Inside each wheel of a six-wheeled rover, this fixed part holds the gear motor and carries the turning hub. From the face of the hub block it bolts to, which has a 34 mm bore and four M3 threads on a 45 mm circle, the motor (30 mm across, 91.8 long, 13 mm pilot, four M3 on a 26 mm circle) has its front face at 78 mm; two 35 x 47 x 7 mm bearings start at 22 and 47 mm, a 38 x 50 x 7 mm lip seal starts at 12.5 mm, and a drive bell, 37 mm inside, turns past the end with its floor at 82 mm. Expect 170 N upward at 45 mm, 100 N sideways at the tyre's 81 mm radius, 6 N m of motor torque and blown sand, on sixty a year.

Everything here shares one axis, so the part is turned from aluminium 6061-T6.

The 30.4 mm bore slips over the motor, and the 35 mm bearing journal leaves a wall of 2.3 mm. At the inner bearing's shoulder the loads make about 12 N m. On a section modulus of 1,800 mm³ that is 7 MPa, so the bearings set the size, not strength.

A 52 mm flange, 4 mm thick, takes the four screws, and a 3 mm spigot centres it in the block. The land for the 38 mm seal ends in the shoulder that stops the inner bearing. A groove for a 35 mm circlip, just past the outer bearing, keeps the hub on.

Plain 6061-T6, about 95 HB, is too soft for the seal's lip to turn on: blown sand would soon wear a groove there and reach the bearings. So the land is turned to 37.90 mm, as the model has it, hard-anodised 0.05 mm thick, which brings it to about 37.95 mm, and polished to Ra 0.2 to 0.8 µm. All the rest of the part is masked, because the same coat would take the spigot from 33.96 to 34.01 mm, too big for the block's 34 mm bore.

The motor hangs from a 3 mm end wall. Its screws are countersunk there, because the bell turns only 1 mm beyond.

The part in FreeCAD (millimetres):

```python
"""Motor tube. z = 0 is the hub block's back face, 20 below the face that the flange bolts to; +z points away from the block."""

import math
import FreeCAD as App
import Part
from FreeCAD import Vector

LEAD_IN = 0.5  # chamfer on seats, spigots and shaft ends
CLEAR = {1.6: 1.8, 2: 2.2, 2.5: 2.9, 3: 3.4, 4: 4.5, 5: 5.5}
SUNK_HEAD = 2.24
HUB_BEARING = (35, 47, 7)  # 6807
BLOCK_W, BLOCK_H = 52, 20
BLOCK_BORE = 34
TUBE_FLANGE_T, TUBE_SCREW_R, TUBE_NOSE_T, MOTOR_FACE = 4, 22.5, 3, 98
HUB_SEAL = (38, 50, 7)  # DIN 3760
SEAL_LAND_D = HUB_SEAL[0] - 0.1  # as turned; then hard-anodised 0.05 thick and polished to Ra 0.2 to 0.8 um, with all else masked
HUB_BEARINGS_AT = (42, 67)
CIRCLIP_GROOVE_D = 33
CIRCLIP_GROOVE_W = 1.6
GEARBOX_D = 30
MOTOR_PILOT_D = 13
MOTOR_SCREW_R = 13


def polar(r, angle):
    return Vector(r * math.cos(math.radians(angle)), r * math.sin(math.radians(angle)), 0)


def toward(a, b, distance):
    """The point that lies so far from a on the way to b."""
    return a + (b - a).normalize() * distance


DIAGONALS = range(45, 360, 90)


def section(*corners):
    """Half the section of a round piece, from corners (diameter, z) or (diameter, z, chamfer)."""
    points = [Vector(c[0] / 2, 0, c[1]) for c in corners]
    outline = []
    for k, (corner, point) in enumerate(zip(corners, points)):
        if len(corner) == 2:
            outline.append(point)
        else:
            outline += [toward(point, points[k - 1], corner[2]), toward(point, points[(k + 1) % len(points)], corner[2])]
    return Part.Face(Part.makePolygon(outline + outline[:1]))


def revolve(half):
    return half.revolve(Vector(0, 0, 0), Vector(0, 0, 1), 360)


def sunk_hole(d, depth):
    """The hole of an ISO 10642 screw."""
    return revolve(section((0, 0), (SUNK_HEAD * d, 0), (CLEAR[d], (CLEAR[d] - SUNK_HEAD * d) / 2), (CLEAR[d], -depth), (0, -depth)))


def hole(d, depth):
    return Part.makeCylinder(d / 2, depth, Vector(0, 0, -depth))


def from_above(shape, points, z):
    return [shape.translated(p + Vector(0, 0, z)) for p in points]


TUBE_FLANGE_TOP = BLOCK_H + TUBE_FLANGE_T
TUBE_END, CIRCLIP_AT = MOTOR_FACE + TUBE_NOSE_T, HUB_BEARINGS_AT[1] + HUB_BEARING[2]
TUBE_SCREWS = [polar(TUBE_SCREW_R, a) for a in DIAGONALS]
MOTOR_SCREWS = [polar(MOTOR_SCREW_R, a) for a in DIAGONALS]

d, spigot, bore, foot = HUB_BEARING[0] - 0.01, BLOCK_BORE - 0.04, GEARBOX_D + 0.4, BLOCK_H - 3
groove_end = CIRCLIP_AT + CIRCLIP_GROOVE_W
tube = revolve(section((bore, foot, 0.3), (spigot, foot, LEAD_IN), (spigot, BLOCK_H), (BLOCK_W, BLOCK_H), (BLOCK_W, TUBE_FLANGE_TOP),
                       (SEAL_LAND_D, TUBE_FLANGE_TOP), (SEAL_LAND_D, HUB_BEARINGS_AT[0], LEAD_IN), (d, HUB_BEARINGS_AT[0]),
                       (d, CIRCLIP_AT), (CIRCLIP_GROOVE_D, CIRCLIP_AT), (CIRCLIP_GROOVE_D, groove_end), (d, groove_end), (d, TUBE_END, LEAD_IN),
                       (MOTOR_PILOT_D + 0.05, TUBE_END), (MOTOR_PILOT_D + 0.05, MOTOR_FACE), (bore, MOTOR_FACE)))
tube = tube.cut(from_above(hole(CLEAR[3], TUBE_FLANGE_T), TUBE_SCREWS, TUBE_FLANGE_TOP))
tube = tube.cut(from_above(sunk_hole(3, TUBE_NOSE_T), MOTOR_SCREWS, TUBE_END))

result = tube
Part.show(result)
```
